This is the turning output of a gripper's wrist, and the cylinder of its jaw piston too. z starts at its rear end.

- Housing: bore 60.1; seals at 10.5, 26.5 and 42; oil ports at 15.5 and 34.
- Thrust washers: faces at 45.95 and 49.05, 72 outside.
- Front bush: 60 bore, 50.2 to 60.2; then a seal, to 65.5.
- Drive plug: 48 wide to 7.8, then 46 to 13.5; six radial 6 mm pins at 4.5.
- Piston: 46, from 14 to 28 when drawn back, seal at 19.5 and 3.3 wide; stroke 15.6; rod 16, out at the front.
- Gripper: seat at 91, register 21, four M8 at (±14, ±9), 6 mm dowels at (±21.5, 0).

Oil 207 bar, 250 at relief; torque 220 N m; 122 kg held 128 ahead of the seat. Seawater at the front. 20 a year.

One piece does two jobs, so no separate cylinder lengthens the wrist. 17-4PH stainless suits the running journal. It stands the salt at the front only about as well as 304, and in still seawater it can pit in crevices, as under the front seal; so the wrist is rinsed with fresh water after each dive, and the journal is checked for pits there whenever that seal is changed. It is turned, then milled and drilled.

The journal is 59.94 mm. Two grooves, 1 mm deep, pass oil in at any angle. Under them the wall is 6 mm, and 250 bar stresses it to about 110 MPa. The rear groove is 3 wide. The front one is 7.4 wide, as its hole into the bore sits at 38.4, not under the port at 34: there the piston's seal would run over it. With the jaws shut the seal's groove reaches 36.75. That is the very edge of a 2.5 mm hole at 38, where the least play or error would let the seal catch on it under pressure; so this hole is 2 mm at 38.4, which leaves 0.65 mm. Its groove ends at 39.9, 0.45 mm short of the housing's 3.3 mm seal groove at 42.

A collar of 70 mm, 3 thick, runs between the thrust washers. The mouth is 48 mm, wider than the 46 mm bore, so the plug's and piston's seals slide in without touching the pins' holes.

In front of the bearing the neck is a hexagon, 48 across flats, which a spanner can hold while the gripper is bolted on. A 20.7 mm spigot guides the gripper on, and two dowels centre it.

The part in build123d (millimetres):

```python
"""Roll sleeve. Its rear end lies at z = 104 here, so each z is the brief's plus 104."""

import math
from collections import namedtuple
from build123d import *

RUN = 0.06
LEAD_IN = 0.5
Metric = namedtuple("Metric", "pitch clear head key counterbore")
METRIC = {3: Metric(0.5, 3.4, 5.5, 2.5, 6.5), 4: Metric(0.7, 4.5, 7, 3, 8), 5: Metric(0.8, 5.5, 8.5, 4, 9), 6: Metric(1, 6.6, 10, 5, 11),
          8: Metric(1.25, 9, 13, 6, 14), 10: Metric(1.5, 11, 16, 8, 18), 12: Metric(1.75, 13.5, 18, 10, 20), 16: Metric(2, 17.5, 24, 14, 26)}
JOURNAL = 60
DOWEL_LENGTH = 14
OILWAY = 2.5
NECK_TO = 171.5
HEXAGON_TO = 195
HEXAGON = 48
SLEEVE_FROM = 104
COLLAR = (150, 153)
JAW_BORE = 46
JAW_ROD = 16
JAW_PORTS = (119.5, 138)
JAW_INLETS = (119.5, 142.4)
INLET_SIZES = (OILWAY, 2)  # the front hole is smaller, to stay clear of the piston's seal when the jaws are shut
PLUG_PINS = 108.5
PLUG_D = 48
PLUG_STEP = (111.8, 113.5)
JAW_FLOOR = 148.5
BLOCK_SCREWS = (14, 9)
BLOCK_PILOT = 21
BLOCK_DOWELS = [(21.5, 0), (-21.5, 0)]
Y = Vector(0, 1, 0)
Z = Vector(0, 0, 1)


def polar(radius, angle):
    return radius * math.cos(math.radians(angle)), radius * math.sin(math.radians(angle))


def ring(radius, count, start=0):
    return [polar(radius, start + 360 * k / count) for k in range(count)]


def both(spots):
    """The spots and their images across the x axis."""
    return [(x, side * y) for x, y in spots for side in (1, -1)]


def four(x, y):
    return both([(x, y), (-x, y)])


def at_y(y, spots):
    return [Vector(a, y, b) for a, b in spots]


def at_z(z, spots):
    return [Vector(a, b, z) for a, b in spots]


def outline(corners, plane=Plane.XY):
    """A polygon from corners (x, y) or (x, y, radius)."""
    with BuildSketch(plane) as sketch:
        with BuildLine():
            Polyline([corner[:2] for corner in corners], close=True)
        make_face()
        for x, y, radius in (corner for corner in corners if len(corner) > 2):
            fillet(sketch.vertices().sort_by_distance((x, y, 0))[0], radius)
    return sketch.sketch


def slab(sketch, start, end, way=Z, mode=Mode.ADD):
    """Extrudes a sketch through the origin from start to end along way."""
    extrude(sketch.moved(Location(way * start)), end - start, dir=way, mode=mode)


def pocket(sketch, start, end, way=Z):
    slab(sketch, start, end, way, Mode.SUBTRACT)


def turned(section, mode=Mode.ADD, axis=Axis.Z):
    """Revolves a half section of (radius, height) about the z or the x axis."""
    revolve(outline(section, Plane.XZ if axis == Axis.Z else Plane.YX), axis, mode=mode)


def groove(radius, floor, middle, width):
    """The corners of a square groove in a half section, with rising height."""
    return [(radius, middle - width / 2), (floor, middle - width / 2), (floor, middle + width / 2), (radius, middle + width / 2)]


def sunk(points, way, steps):
    """Cuts a stepped hole of (diameter, depth) corners at each point of a face that looks along way."""
    with BuildPart(mode=Mode.PRIVATE) as tool:
        turned([(0, -steps[0][1]), *[(d / 2, -depth) for d, depth in steps], (0, -steps[-1][1])])
    add([tool.part.moved(Location(Plane(point, z_dir=way))) for point in points], mode=Mode.SUBTRACT)


def drilled(points, way, d, depth):
    sunk(points, way, [(d, 0), (d, depth)])


def tapped(points, way, m, depth, pitch=None):
    """A blind thread; its core hole goes two pitches further."""
    pitch = pitch or METRIC[m].pitch
    core = round(m - pitch + 0.01, 1)
    sunk(points, way, [(m, 0), (m, depth), (core, depth), (core, depth + 2 * pitch)])


def sleeve_section():
    r, bore, rod, pilot = (JOURNAL - RUN) / 2, JAW_BORE / 2, JAW_ROD / 2, BLOCK_PILOT / 2 - 0.15
    feeds = [corner for port, inlet in zip(JAW_PORTS, JAW_INLETS) for corner in groove(r, r - 1, (port + inlet) / 2, inlet - port + 3)]
    return [(PLUG_D / 2 + LEAD_IN, SLEEVE_FROM), (r - 1, SLEEVE_FROM), (r, SLEEVE_FROM + 1), *feeds, (r, COLLAR[0]), (35, COLLAR[0]), (35, COLLAR[1]), (r, COLLAR[1]), (r, NECK_TO - 1), (r - 1, NECK_TO),
            (r - 1, HEXAGON_TO), (pilot, HEXAGON_TO), (pilot, HEXAGON_TO + 2.5), (pilot - LEAD_IN, HEXAGON_TO + 3), (rod, HEXAGON_TO + 3), (rod, JAW_FLOOR + LEAD_IN),
            (rod + LEAD_IN, JAW_FLOOR), (bore, JAW_FLOOR), (bore, PLUG_STEP[1]), (PLUG_D / 2, PLUG_STEP[0]), (PLUG_D / 2, SLEEVE_FROM + LEAD_IN)]


with BuildPart() as sleeve:
    turned(sleeve_section())
    with BuildSketch() as waste:
        Circle(JOURNAL)
        RegularPolygon(HEXAGON / 2, 6, major_radius=False, mode=Mode.SUBTRACT)
    pocket(waste.sketch, NECK_TO, HEXAGON_TO)
    tapped(at_z(HEXAGON_TO, four(*BLOCK_SCREWS)), Z, 8, 13)
    drilled(at_z(HEXAGON_TO, BLOCK_DOWELS), Z, 6, DOWEL_LENGTH / 2 + 0.5)
    for spot in ring(1, 6):
        drilled([Vector(spot) * JOURNAL / 2 + Z * PLUG_PINS], Vector(spot), 6, 8)
    for z, d in zip(JAW_INLETS, INLET_SIZES):
        drilled(at_y(JOURNAL / 2, [(0, z)]), Y, d, 8)

result = sleeve.part
```
